Background: a spraying drone lands on two skids, each under a pair of legs. Rubber feet at the ends touch the ground; nothing else does.

Requirements, measured from the skid's middle:

- Two leg clamps, each 38 mm long and bored for 20 mm, centred 72 mm to each side.
- Two push-on feet for a 20 mm end, each 72 mm long, with their middles 264 mm to each side. No metal may stand out of them.
- In a hard landing each foot pushes up with 800 N. The skid must not stay bent.
- It lies in wet stubble and is splashed with crop chemicals.
- 300 a year, plus spares.

Each half of the skid is a lever from foot to leg. The bending moment is 800 N × (264 - 72) mm = 154 N m, and it runs on through the length between the legs.

The diameter is given, so I compare walls. A tube of 20 × 1.5 mm has a section modulus of 375 mm³ and sees 409 MPa. With a 1 mm wall it would see 569 MPa. Only a strong alloy will do: 7075-T6 yields near 500 MPa, while 6061 would bend at about 275. The margin is modest, so it needs a drop test.

The piece is drawn tube, sawn to 590 mm, then anodised and sealed, cut ends included: bare 7075 would pit in wet stubble and crop chemicals. Each end stops 5 mm inside its foot, so the rubber always meets the ground first. There are no holes: clamps and feet both hold by grip, and the most heavily bent length stays whole.

The part in FreeCAD (millimetres):

```python
"""Skid."""

import FreeCAD as App
import Part
from FreeCAD import Vector

SKID_D = 20
SKID_WALL = 1.5
SKID_L = 600


def tube(d, wall, length):
    """A tube along X from 0."""
    outer = Part.makeCylinder(d / 2, length, Vector(0, 0, 0), Vector(1, 0, 0))
    inner = Part.makeCylinder(d / 2 - wall, length, Vector(0, 0, 0), Vector(1, 0, 0))
    return outer.cut(inner)


SKID_TUBE_L = SKID_L - 10


def make_skid():
    return tube(SKID_D, SKID_WALL, SKID_TUBE_L)


result = make_skid()
Part.show(result)
```
